A welding positioner's table turns on this spindle, which must let 45 mm tube pass. Depths are from the table's underside. The table has a 90 mm bore and six M8 screws on a 144 mm circle at 20° and every 60°. A gear, 100 mm bore, lies from 14 to 39 mm, with six M8 screws on the same circle from 50°. Two 8 mm pins at 35° and 215° clock both. An 85 mm shaft seal sits at 44 to 54 mm. Below it run opposed tapered bearings: a 32014 (70 mm bore) with its top face at 55.3, and a 32013 (65 mm bore) with its lower face at 175.3. A KM13 nut with tab washer sets their play through the lower one, with a 0.4 mm grease ring between washer and bearing. Nothing may pass 194 mm. The load is 500 kg, 150 mm off centre, and 680 N m of torque. Quantity: 400 a year.

The work's weight tips the spindle with 500 × 9.81 × 0.15 = 736 N m. A 50 mm bore passes the tube and leaves a 70/50 mm section at the upper bearing, where this gives 736,000 / 24,900 = 30 MPa. C45 is ample, turned from a forging with an upset flange and drilled through. Tube of 170 mm with so small a bore isn't a stock size, and a 170 mm bar would weigh 35 kg for a part of 5.6.

Diameters step down from the flange: 100 for the gear, 85 for the seal, 70 and 65 for the bearings, then the M65 x 2 thread. Everything below the flange goes on from one end. The upper seat has 0.025 mm of interference and the lower only 0.01, so the nut can still move that bearing. Seats and seal track are ground.

The 170 mm flange is 14 mm thick and has twelve M8 threads, for the table above and the gear below. A 5 mm spigot centres the table. An 8 mm slot, 3 mm deep, takes the washer's tab.

CAD program (CadQuery, mm):

```python
"""Spindle, table end up; z = 0 lies 127.3 mm below the table's underside."""

import cadquery as cq
from math import cos, radians, sin


def polar(radius, angle):
    return radius * cos(radians(angle)), radius * sin(radians(angle))


def ring_of(radius, count, start=0):
    return [polar(radius, start + 360 * k / count) for k in range(count)]


LEAD_IN = 0.5
SLIP = 0.03  # comes off each spigot
SEAT_FIT = 0.025  # interference of the tapered bearings' ground seats
PUSH_FIT = 0.01  # under the bearing that is adjusted: the nut moves it, and a tap on the spindle's end backs it off
GEAR_T = 25
UPPER_BEARING_BORE, UPPER_BEARING_WIDTH = 70, 25  # 32014
LOWER_BEARING_BORE, LOWER_BEARING_WIDTH = 65, 23  # 32013
UPPER_BEARING_Z, LOWER_BEARING_Z = 47, -25  # the faces that look at each other
SEAL_D = 85
GREASE_RING_T = 0.4
TAB_WASHER_T = 1.5
SPINDLE_BORE, SPINDLE_END, SPINDLE_FLANGE_D, SPINDLE_FLANGE_T = 50, -66, 170, 14
GEAR_BORE, SPINDLE_SPIGOT_L = 100, 5
FLANGE_R = 72
TABLE_SCREWS, GEAR_SCREWS = ring_of(FLANGE_R, 6, 20), ring_of(FLANGE_R, 6, 50)
FLANGE_PINS = ring_of(FLANGE_R, 2, 35)
FLANGE_PIN_D = 8
TABLE_T = 14.7
TABLE_TOP = 142
TABLE_BORE = 90
TABLE_UNDER = TABLE_TOP - TABLE_T
GEAR_TOP = TABLE_UNDER - SPINDLE_FLANGE_T

NUT_Z = LOWER_BEARING_Z - LOWER_BEARING_WIDTH - GREASE_RING_T - TAB_WASHER_T
THREAD_END, TAB_SLOT_W, TAB_SLOT_DEPTH = NUT_Z + 4, 8, 3


def spindle_profile():
    """The outside, from the thread's end up; the lower cone is a light fit, so that the nut can set the play."""
    crest, lower, upper = LOWER_BEARING_BORE / 2, (LOWER_BEARING_BORE + PUSH_FIT) / 2, (UPPER_BEARING_BORE + SEAT_FIT) / 2
    seal, gear, flange, spigot = SEAL_D / 2, (GEAR_BORE - SLIP) / 2, SPINDLE_FLANGE_D / 2, (TABLE_BORE - SLIP) / 2
    shoulder, step, gear_z, nose = UPPER_BEARING_Z + UPPER_BEARING_WIDTH, UPPER_BEARING_Z - 4, GEAR_TOP - GEAR_T, TABLE_UNDER + SPINDLE_SPIGOT_L
    return [(crest - 1.5, SPINDLE_END), (crest, SPINDLE_END + 1.5), (crest, THREAD_END), (lower, THREAD_END + 1), (lower, step - 2.5), (upper, step), (upper, shoulder), (seal - 1, shoulder), (seal, shoulder + 2),
            (seal, gear_z), (gear - 1, gear_z), (gear, gear_z + 1), (gear, GEAR_TOP), (flange - LEAD_IN, GEAR_TOP), (flange, GEAR_TOP + LEAD_IN), (flange, TABLE_UNDER), (spigot, TABLE_UNDER), (spigot, nose - 1), (spigot - 1, nose)]


profile, thread = spindle_profile(), LOWER_BEARING_BORE / 2
part = (
    cq.Workplane("XZ")
    .polyline([(SPINDLE_BORE / 2, SPINDLE_END), *profile, (SPINDLE_BORE / 2, profile[-1][1])])
    .close()
    .revolve(360, (0, 0), (0, 1))
)

tab_slot = (
    cq.Workplane("YZ", origin=(thread - TAB_SLOT_DEPTH, 0, SPINDLE_END))
    .slot2D(2 * (NUT_Z + TAB_WASHER_T - SPINDLE_END) + TAB_SLOT_W, TAB_SLOT_W, 90)
    .extrude(TAB_SLOT_DEPTH)
)
part = part.cut(tab_slot)

flange_top = cq.Workplane("XY", origin=(0, 0, TABLE_UNDER))
part = part.copyWorkplane(flange_top).pushPoints(TABLE_SCREWS + GEAR_SCREWS).hole(8)
part = part.copyWorkplane(flange_top).pushPoints(FLANGE_PINS).hole(FLANGE_PIN_D)

result = part
```
